For a drone's spray pump. z = 0 is the tank wall, and the motor lies toward +z.

- Chamber: 55.4 mm bore at its floor, z = 9; the motor's face is at z = 25.5. Liquid enters through 17.8 mm in the middle of the floor.
- Shaft: 5 mm with a flat 2 mm from its axis, and a shoulder at z = 24.5. An M4 nut, 7 mm across flats, clamps from z = 17.5.
- 9,000 rpm, clockwise seen from the motor.
- 15 litres a minute, and about 2 bar at low flow.
- Pesticides, fertilisers and some grit.
- 40,000 a year.

The liquids attack many metals and the grit wears soft plastics, so I mould the impeller in PP-GF30.

An open wheel pulls from a simple mould without slides and lets grit pass. Its back plate is 46 mm across and 2.5 mm thick. Six vanes stand 12 mm tall on it, bent back against the rotation, and leave 1 mm at the chamber's floor and 1 mm behind the plate. Their tips run at 22.6 mm radius, 21 m/s at 9,000 rpm. Half of density times speed squared is 2.3 bar, about what is asked at low flow; the curve is to be measured.

The vanes start about 8 mm from the axis, which leaves the middle free for the nut and the incoming liquid. The hub fills the 7 mm between nut and shoulder. Its hole fits the flat closely over the 5 mm beside the nut and has draft above that.

The model, in CadQuery:

```python
"""Impeller. Turns clockwise, seen from the motor, with its vanes bent back."""

import math
import cadquery as cq

DRAFT = 1  # usual draft of mouldings and die castings, degrees
SPIN_SHAFT = 5
VOLUTE_H = 24


def tan(degrees):
    return math.tan(math.radians(degrees))


def turned(profile):
    """Revolves an outline of (radius, z) about the z axis."""
    return cq.Workplane("XZ").polyline(profile).close().revolve(360, (0, 0, 0), (0, 1, 0))


def prism(points, plane, height, draft):
    """A drafted extrusion as a loose solid, for patterns."""
    root = cq.Wire.makePolygon([cq.Vector(x, y, 0) for x, y in points], close=True)
    tip = root.offset2D(-height * tan(draft), "intersection")[0].moved(cq.Location((0, 0, height)))
    return cq.Solid.makeLoft([root, tip], True).moved(cq.Location(plane))


VOLUTE_NECK = 6
PUMP_FACE = VOLUTE_NECK + VOLUTE_H


def flatted(d, z0, z1):
    """A shaft of d with its driving flat."""
    flat = d / 2 - 0.5
    half = math.sqrt((d / 2) ** 2 - flat**2)
    return (
        cq.Workplane("XY", origin=(0, 0, z0))
        .moveTo(flat, -half)
        .lineTo(flat, half)
        .threePointArc((-d / 2, 0), (flat, -half))
        .close()
        .extrude(z1 - z0)
    )


def shaft_seat(nut, mouth):
    """The hole through a moulded hub: it fits the shaft's flat beside the nut, and has draft above."""
    r = (SPIN_SHAFT + 0.2) / 2
    wide = r + (mouth - nut - 5) * tan(DRAFT)
    entry = turned([(0, nut + 5), (r, nut + 5), (wide, mouth), (0, mouth)])
    return flatted(SPIN_SHAFT + 0.1, nut, nut + 5).union(entry)


IMPELLER_Z = (VOLUTE_NECK + 4, PUMP_FACE - 8)
IMPELLER_HUB = (IMPELLER_Z[1] - 4.5, IMPELLER_Z[1] + 2.5)

(tips, back), (nose, top) = IMPELLER_Z, IMPELLER_HUB
impeller = turned([(0, top), (23, top), (23, back), (5.5, back), (5, nose), (0, nose)])

outline = [(8.2, -1), (13.6, -3.8), (16.8, -9), (17.2, -12), (19.2, -12), (19, -8.5), (15, -2), (9, 1)]
underside = cq.Plane(origin=(0, 0, back), xDir=(1, 0, 0), normal=(0, 0, -1))
vane = cq.Workplane(obj=prism(outline, underside, back - tips, DRAFT))
for k in range(6):
    impeller = impeller.union(vane.rotate((0, 0, 0), (0, 0, 1), 60 * k))

result = impeller.cut(shaft_seat(nose, top))
```
